Between a quadcopter's battery and the foam pad above it, something must stop the pack from sliding when the craft brakes or hits a branch. The pad is 56 x 27 mm, stuck to the frame, with notches in its long sides, the front pair of which runs out through the front end. The pack is 60 x 33 mm, weighs 92 g, has a smooth plastic wrap and is pressed up by one strap. Counting from the pad's centre, x forward, four M2 socket screws sit above the pad's notches at x = -12.95 and 24.75, y = ±8.75. They must stay within reach of a hex key of 1.3 mm across flats. The craft flies outdoors, and one piece is needed each year.

The strap already presses the pack upward, so friction can hold it if the face is right. Foam alone would grip less and wear against the wrap. I cut a 1 mm sheet of EPDM, which grips smooth plastic and stands weather, and stick it to the pad.

It has the pad's full outline, 56 x 27 mm with 1 mm corner radii, but without the notches. So it bridges all but the front pair, where its two corners hang free over 6.5 x 7.7 mm, and gives the pack one even face, with no foam edges to catch on when the pack is slid in.

Four 3.5 mm holes lie under the screws. A key passes through them easily, so the screws can be tightened with the battery off and the pad still in place.

The part in build123d (millimetres):

```python
"""Battery mat."""

from build123d import *

PAD_L = 56
PAD_W = 27
MAT_T = 1
FOAM_R = 1
KEY_HOLE = 3.5
TABLE_FROM = -17.5
TABLE_TO = 27.5
TABLE_W = 23
LEG = 5.5
LEG_SET = 1.8  # the screws hold the legs of a table on the frame; its rear legs stand in from its end by this much
LEG_XS = (TABLE_FROM + LEG_SET + LEG / 2, TABLE_TO - LEG / 2)
LEGS = [(x, s * (TABLE_W - LEG) / 2) for x in LEG_XS for s in (1, -1)]


def foam(length, width, thickness):
    with BuildPart() as pad:
        with BuildSketch():
            RectangleRounded(length, width, FOAM_R)
        extrude(amount=thickness)
    return pad.part


with BuildPart() as mat:
    add(foam(PAD_L, PAD_W, MAT_T))
    with Locations(*LEGS):  # the key reaches the table's screws through these
        Hole(KEY_HOLE / 2)

result = mat.part
```
